Behind the white cover on a robot's thigh are motor drivers whose status lamps people need to see. The cover's flat front has an upright opening, 32 mm wide and 74 mm high with fully rounded ends. Round it runs a recess 1 mm deep, 38.6 by 80.6 mm overall. Design the pane that closes this opening. It is glued in from the front, carries no load and is used indoors. It may stand up to 1.5 mm proud of the cover. One goes on each leg, so two are wanted a year.

A flat, see-through piece in a quantity of two calls for sheet and a laser. Acrylic cuts well that way, and its edge needs no further work. A dark tint still lets the lamps show.

The outline follows the recess: 38 mm wide and 80 mm high, with 19 mm end radii. That leaves 0.3 mm all round for placing the pane and for glue. It overlaps the opening by 3 mm on every side, which gives the glue a continuous ledge.

The sheet is 2 mm thick. Half of that lies in the recess and half stands proud, within the limit. There are no holes or screws, since the pane carries nothing, and it has no left or right.

The part in build123d (millimetres):

```python
"""Thigh window. The drivers' lamps show through it.
Drawn in its place on the left thigh: the origin is the hip joint, z points up and -y forward, and the cover's front lies at y = -66."""

import math
from collections import namedtuple
from build123d import *

X, Y, Z = Vector(1, 0, 0), Vector(0, 1, 0), Vector(0, 0, 1)
PLATE = 8
CARRIER = 12  # plates that carry a reducer, its input shaft and its motor
THIGH_IN, THIGH_OUT = -54, 70  # inner faces of the side plates
Cover = namedtuple("Cover", "inner outer top bottom front top_bevel bottom_bevel lips screws")  # lips: where its top and bottom walls end
THIGH_COVER = Cover(THIGH_IN - PLATE, THIGH_OUT + CARRIER, -103, -220, -66, (8, 12), (8, 12), (-56, -56), (-126, -182))
WINDOW_W, WINDOW_H, WINDOW_T, WINDOW_PROUD = 38, 80, 2, 1


def outline(*discs):
    """The face inside a band laid anticlockwise round discs (u, v, r); a negative r is a hollow, 0 a corner."""
    runs = []
    for (u0, v0, r0), (u1, v1, r1) in zip(discs, discs[1:] + discs[:1]):
        heading = math.atan2(v1 - v0, u1 - u0) + math.asin((r0 - r1) / math.hypot(u1 - u0, v1 - v0))
        out = Vector(math.sin(heading), -math.cos(heading))
        runs.append((Vector(u0, v0) + out * r0, Vector(u1, v1) + out * r1, Vector(math.cos(heading), math.sin(heading))))
    edges = []
    for (start, end, heading), (after, _, _) in zip(runs, runs[1:] + runs[:1]):
        edges.append(Edge.make_line(start, end))
        if (after - end).length > 1e-6:
            edges.append(Edge.make_tangent_arc(end, heading, after))
    return Face(Wire(edges))


def oblong(u0, v0, u1, v1, width):
    return outline((u0, v0, width / 2), (u1, v1, width / 2))


def pad(sketch, axis, start, end, at=Location(), mode=Mode.ADD):
    """Extrudes a sketch along "x" (drawn in y, z), "y" (drawn in x, z) or "z" (drawn in x, y), from start to end."""
    plane, way = {"x": (Plane.YZ.offset(start), X), "y": (Plane.XZ.offset(-start), Y), "z": (Plane.XY.offset(start), Z)}[axis]
    way = (at * Pos(way)).position - at.position
    extrude((at * plane.location) * sketch, amount=end - start, dir=way, mode=mode)


def window_outline(play):
    x, z, reach = (THIGH_COVER.inner + THIGH_COVER.outer) / 2, (THIGH_COVER.top + THIGH_COVER.bottom) / 2, (WINDOW_H - WINDOW_W) / 2
    return oblong(x, z - reach, x, z + reach, WINDOW_W + play)


with BuildPart() as pane:
    pad(window_outline(0), "y", THIGH_COVER.front - WINDOW_PROUD, THIGH_COVER.front + WINDOW_T - WINDOW_PROUD)

result = pane.part
```
